Once an objective lens has been centred, something must clamp it there; that is this ring's only job. It screws into the mouth of a brass mount, thread 29.5 × 0.5, and presses on a flat washer, 28.8 mm outside and 27.4 mm inside, which cannot turn. Take the washer's front face as zero. The mount's thread begins 0.2 mm in front of it; behind that the bore is 29.0 mm. A cap screwed in afterwards comes to within 2.5 mm of zero.

Through the ring, a key must reach slots in a lip behind the washer. That lip's bore is 25.8 mm, up to 0.3 mm off centre, and at least 0.4 mm of it must show all round. The stack weighs under 20 g and must not shift at 100 g, so 20 N is the least clamping force. Make 8,000 a year, to be slackened and tightened many times.

The thread stops short of the washer, so the ring needs a plain nose. I make it 28.8 mm across and 0.7 mm long, which passes into the 29.0 mm bore and meets the washer squarely.

The view for the key sets the bore: 25.8 + 2 × (0.3 + 0.4) = 27.2 mm, so I take 27.4 mm, the same as the washer. That leaves a nose wall of 0.7 mm.

Overall the ring is 2.3 mm thick and stays 0.2 mm clear of the cap. The 1.6 mm of thread is about three turns, ample for 20 N. Two slots, 1 mm wide and 0.6 mm deep, take a ring key from the front.

It is turned in one piece from brass C360, which cuts a clean fine thread, and blackened against stray light.

The model, in CadQuery:

```python
"""Lock ring. z runs from front to rear; the washer's front face, zero in the brief, is at z = 6 here."""

import cadquery as cq

KEY_W = 1
KEY_H = 0.6
MOUNT_D = 31
MOUTH_THREAD = 29.5
LOCK_Z = (3.7, 6)
LOCK_NOSE = 0.7
LOCK_BORE = 27.4
WASHER_D = 28.8

base = cq.Workplane("XY", origin=(0, 0, LOCK_Z[0]))
height = LOCK_Z[1] - LOCK_Z[0]

key_slots = base.rect(KEY_W, 2 * MOUNT_D).extrude(KEY_H)

result = (
    base.circle(WASHER_D / 2)
    .extrude(height)
    .union(base.circle(MOUTH_THREAD / 2).extrude(height - LOCK_NOSE))
    .cut(base.circle(LOCK_BORE / 2).extrude(height))
    .cut(key_slots)
)
```
